- Upright pin of a steering hinge between two segments of a snake robot; 23 are needed a year.
- Heights are from the floor of the blind socket that it stands in.
- Front link: holds the pin in 6.05 mm bores from 0 to 6 mm and from 54.2 to 65 mm. A cap closes the top at 69.3 mm.
- Rear link: turns on the pin in two plastic bushes, reamed to 6.05 mm H7, from 6.2 to 12.2 mm and from 48 to 54 mm.
- Motion: 30 degrees each way, slow, dry.
- Worst load: the robot is lifted by its middle, which puts 23 N m of bending through the hinge, or 550 N on each bush.
- The pin must drop in and come out by hand once the cap is off. Every gram counts 23 times.

Bending decides this pin. The front link's bores answer the 23 N m with about 406 N each, 56.6 mm apart. At the upper bush that force has a lever of 8.6 mm, so the pin sees 3.5 N m.

A 6 × 1 mm tube has a section modulus of 17 mm³, which gives about 205 MPa. That is the yield of soft 304, so the tube has to be cold-drawn. A solid pin would see 165 MPa but weigh about 7 g more, or 0.16 kg over the robot. Stainless steel stays smooth in dry plastic bushes.

The tube is bought centreless-ground to h9, so it runs with 0.05 to 0.1 mm of play and needs only cutting to length. At 69 mm it leaves 0.3 mm under the cap. Chamfers of 0.4 mm lead it through the bores.

The part in CadQuery (millimetres):

```python
"""Hinge rod."""

import cadquery as cq

ROD_CHAMFER = 0.4
HINGE_D, HINGE_WALL, HINGE_ROD_L = 6, 1, 69  # the tube is bought centreless-ground to h9

result = (
    cq.Workplane("XY")
    .circle(HINGE_D / 2)
    .extrude(HINGE_ROD_L)
    .edges("%CIRCLE")
    .chamfer(ROD_CHAMFER)
    .cut(cq.Workplane("XY").circle(HINGE_D / 2 - HINGE_WALL).extrude(HINGE_ROD_L))
)
```
